At the tip of a bed actuator's lead screw, a small stop must keep the nut from running off if a limit switch fails, and steady the tip inside the hollow rod. Taking the screw's end face as datum, the screw is 14 mm across with an M6 hole 13 mm deep, the plastic nut arrives from behind with a flat face between 14.8 and 18.6 mm diameter, the rod around it has a 19 mm bore and slides past, and a solid stud inside the rod comes as close as 7.5 mm in front. The motor can then press the nut on with about 7,000 N while the screw still turns, in grease; 20,000 a year are needed.

The collar needs a face wide enough for the plastic nut and must still run free in the rod. At 18.5 mm diameter it has 0.25 mm of clearance all round and bears on about 97 mm² of the nut. At 7,000 N that is 72 MPa, enough to mark the plastic, so the stop is for emergencies.

Length is tight. A cylinder-head M6 screw would add 6 mm to a 6 mm collar and strike the stud at 7.5 mm. A 90° countersink therefore sinks the head flush, and 1.5 mm stays free. Under the countersink, 2.5 mm of straight hole remains.

It is a plain turned part, so free-cutting steel is the cheapest choice: face, chamfer, drill, countersink and part off in one set-up. The front edge is chamfered 1 mm. The rear edge stays square to give the nut its full face. The rubbing nut tends to undo the screw, so that needs thread lock.

The part in FreeCAD (millimetres):

```python
"""End collar. It keeps the nut on the screw and steadies the screw's tip in the rod."""

import FreeCAD as App
import Part
from FreeCAD import Vector

END_D = 18.5
END_T = 6
END_HOLE = 6.4
END_SINK = 13.44


def turned(*outline):
    """A body of revolution about Z from (diameter, z) corners."""
    points = [Vector(d / 2, 0, z) for d, z in outline]
    face = Part.Face(Part.makePolygon(points + points[:1]))
    return face.revolve(Vector(0, 0, 0), Vector(0, 0, 1), 360)


END_OUTLINE = [(END_D - 2, END_T), (END_D, END_T - 1), (END_D, 0)]

# The 90 degree countersink is as deep as the radius it loses.
sink_depth = (END_SINK - END_HOLE) / 2
collar = turned(*END_OUTLINE, (END_HOLE, 0), (END_HOLE, END_T - sink_depth), (END_SINK, END_T))

result = collar
Part.show(result)
```
